The bed of a robot track is an open ladder of two beams and cross members. Dropped tools and chips fall into its deep middle, out of reach beneath the carriage. Design a cover that keeps them up where they can be swept off.

Positions are across the bed from its middle, plus toward the drive, and up from the floor.

- Cross members have flat tops at 86 mm and lie every 600 mm. Each has M6 threads at −354 and +141.
- The moving drive's guard and its screws fill everything beyond +150 from 98 mm upward.
- End buffers reach in to −340 between 200 and 280 mm. They are of polyurethane foam, 120 mm long, and a full-speed hit squashes them by 90.
- Oil pipes are tied up under the carriage and need the room above 262 mm.
- It need not carry a person.
- The length to cover is 7.2 m, on 120 beds a year. One person should be able to lift a piece.

A flat sheet on the cross members would leave the deep middle as a trough for chips to gather in. The cover is a hat section instead: two feet on the cross members, two upright walls, and a top at 259 mm, 3 mm under the room for the oil pipes.

It is 2 mm mild steel, laser-cut and folded four times, then painted. Six panels of 1,198 mm make up the length with 2 mm gaps, and each spans two cross members, so four M6 screws hold it.

The section is off-centre because the drive is. On that side the wall's outer face stands at +126, 24 mm from the moving guard. Only the low foot and its screw heads go further, and they stay under the guard's lower edge. On the other side the wall stands at −320, 20 mm from the buffers. Squashed to a quarter of its length, such foam can swell by some 40% across, or 16 mm a side. With the wall at −339, only 1 mm from the buffers, it would dent the end panels. The foot on this side is 19 mm wider than the other, so that the holes lie over their threads. The price is a wider slot for chips between this wall and the beam: 60 mm instead of 41.

The model, in FreeCAD:

```python
"""Bed cover. x runs across the bed from its middle, plus toward the drive; z = 0 lies on the cross members, 86 above the floor."""

import FreeCAD as App
import Part
from FreeCAD import Vector

CLEARANCE = {6: 6.6}
BEAM_LENGTH = 3600
BEAM_Z = 36
PANEL = BEAM_LENGTH / 3  # a length that the press brake takes
CROSS_H = 50
CROSS_PITCH = PANEL / 2
COVER_X, COVER_TOP, COVER_FOOT, SHEET = (-319, 125), 258, (49, 30), 2  # the first wall leaves the buffers 20 to swell


def rounded(shape, corners, radius):
    """Fillets the edges along y that pass through the corners (x, z)."""
    edges = [e for e in shape.Edges
             if abs(e.BoundBox.YLength - length) < 1e-3
             and any(abs(e.CenterOfMass.x - x) < 1e-3 and abs(e.CenterOfMass.z - z) < 1e-3 for x, z in corners)]
    return shape.makeFillet(radius, edges)


COVER_HOLES_X = (COVER_X[0] - COVER_FOOT[0] + 14, COVER_X[1] + COVER_FOOT[1] - 14)  # over the cross members' threads


def punched(sheet, places, d, depth):
    """Plain holes through a sheet."""
    return sheet.cut([Part.makeCylinder(d / 2, depth, place - Vector(0, 0, depth)) for place in places])


COVER_Z = BEAM_Z + CROSS_H
length = PANEL - 2
half = SHEET / 2
left, right = COVER_X
top = COVER_TOP - COVER_Z

# Section of the folded sheet, (x, z)
section = [
    (left - COVER_FOOT[0], SHEET),
    (left - half, SHEET),
    (left - half, top + half),
    (right + half, top + half),
    (right + half, SHEET),
    (right + COVER_FOOT[1], SHEET),
    (right + COVER_FOOT[1], 0),
    (right - half, 0),
    (right - half, top - half),
    (left + half, top - half),
    (left + half, 0),
    (left - COVER_FOOT[0], 0),
]
points = [Vector(x, -length / 2, z) for x, z in section]
cover = Part.Face(Part.makePolygon(points + points[:1])).extrude(Vector(0, length, 0))

# Bends: SHEET inside, twice that outside
cover = rounded(cover, [section[k] for k in (1, 4, 8, 9)], SHEET)
cover = rounded(cover, [section[k] for k in (2, 3, 7, 10)], 2 * SHEET)

fixing = [Vector(x, y, SHEET) for x in COVER_HOLES_X for y in (-CROSS_PITCH / 2, CROSS_PITCH / 2)]
result = punched(cover, fixing, CLEARANCE[6], SHEET + 1)
Part.show(result)
```
